The moving tip of a spring contact that carries 13 A from a flat-ended 4 mm pin into a gilt brass barrel. Datum: underside of the barrel's retaining lip, on the bore axis.

- Barrel bore 4.3 mm below the datum. Lip opening 3.9 mm, lip 0.3 thick.
- At rest the tip stands 4 to 5 above the datum; the insulating face around it is at 6.5 and fingers must not reach the tip.
- The pin pushes it in by 2 mm, up to 4.
- A 4 mm ceramic ball on a spring bears on its lower end, centre 7.44 below the datum at rest. Axial force 4.0 N in use.
- Current must pass to the barrel wall, so at least 2 N has to press the plunger sideways.
- Must cut through surface films; 200,000 strokes.
- Make 1,400 a year.

The spring force acts along the axis, but the current needs pressure on the wall. A tail cut at 30° turns 4.0 N into 4.0 × tan 30° = 2.3 N sideways and needs no further piece.

C360 brass turns cleanly in these small sizes, and gold keeps the sliding faces conductive. The slant and tip are milled afterwards.

The guide is 4.25 mm, with 0.05 mm of play in the bore. It is 6 mm long on its long side and 3.9 mm on the short one, so it stays straight. Its upper edge is rounded 0.1 mm and stops under the lip. The 3.8 mm nose passes the lip with 0.1 mm of play and stands 4.5 mm high, 2 mm below the insulating face. It carries 13 / 11.3 = 1.15 A/mm².

Crossed vee grooves, 0.25 deep at 0.8 pitch, leave small teeth on the tip that bite through films.

The model, in build123d:

```python
"""Power plunger."""

from math import cos, radians, sin, sqrt
from types import SimpleNamespace as Sizes
from build123d import *

def circle_of(count, radius, start=0):
    angles = [radians(start + 360 * i / count) for i in range(count)]
    return [(radius * cos(a), radius * sin(a)) for a in angles]


POWER = Sizes(name="Power", end=-1, pattern=[(0, 0)] + circle_of(6, 8.2, 90),
              hole=5.5, seat=26, recess=2, bore=4.3, guide=6, nose=3.8, grooves=4, vent=1.5,
              ball=4, spring_hole=3.5, spring=3.3, spring_wire=0.4, coils=8,
              tip=4, tip_round=0.4, collar=5, sink=3.5, shank=3.2, tail=3, cup=2.3, wire=2.6,
              receptacle_x=42.5, insert=[(0, 0)] + circle_of(6, 7.1), contact=2.4, contact_recess=3,
              pinout=(0, 5, 4, 3, 2, 1, 6))
SLIDE_PLAY = 0.05
LAND_ROUND = 0.1
BARREL_FLOOR = 1
SPRING_FITTED = 9.5
NOSE_LENGTH, SLANT, CROWN, GROOVE_PITCH, GROOVE_DEPTH = 4.5, 30, 0.1, 0.8, 0.25


def rim_z(circuit):
    return circuit.seat - circuit.recess - NOSE_LENGTH


def ball_over(circuit, hole):
    return sqrt(circuit.ball ** 2 - hole ** 2) / 2


def ball_z(circuit):
    return BARREL_FLOOR + SPRING_FITTED + ball_over(circuit, circuit.spring - 2 * circuit.spring_wire)


ON_BASE = (Align.CENTER, Align.CENTER, Align.MIN)
HANGING = (Align.CENTER, Align.CENTER, Align.MAX)


def level(z):
    return Plane.XY.offset(z)


def top_face(piece):
    return piece.faces().sort_by(Axis.Z)[-1]


def slant(circuit):
    """The plunger's tail, by which the ball wedges it flat against the barrel's wall: the current bypasses the spring."""
    return level(ball_z(circuit) - rim_z(circuit)).rotated((0, -SLANT, 0)).offset(circuit.ball / 2)


def tip_grooves(circuit):
    return [GROOVE_PITCH * (i - (circuit.grooves - 1) / 2) for i in range(circuit.grooves)]


circuit = POWER

with BuildPart() as plunger:
    Cylinder((circuit.bore - SLIDE_PLAY) / 2, circuit.guide, align=HANGING)
    fillet(plunger.edges().filter_by(GeomType.CIRCLE), LAND_ROUND)
    split(bisect_by=slant(circuit))
    Cylinder(circuit.nose / 2, NOSE_LENGTH, align=ON_BASE)
    chamfer(top_face(plunger).edges(), CROWN)
    for plane in (Plane.XZ, Plane.YZ):  # crossed vees leave teeth that bite through films
        with BuildSketch(plane), Locations(*[(x, NOSE_LENGTH) for x in tip_grooves(circuit)]):
            RegularPolygon(GROOVE_DEPTH, 4)
        extrude(amount=circuit.nose, both=True, mode=Mode.SUBTRACT)

result = plunger.part
```
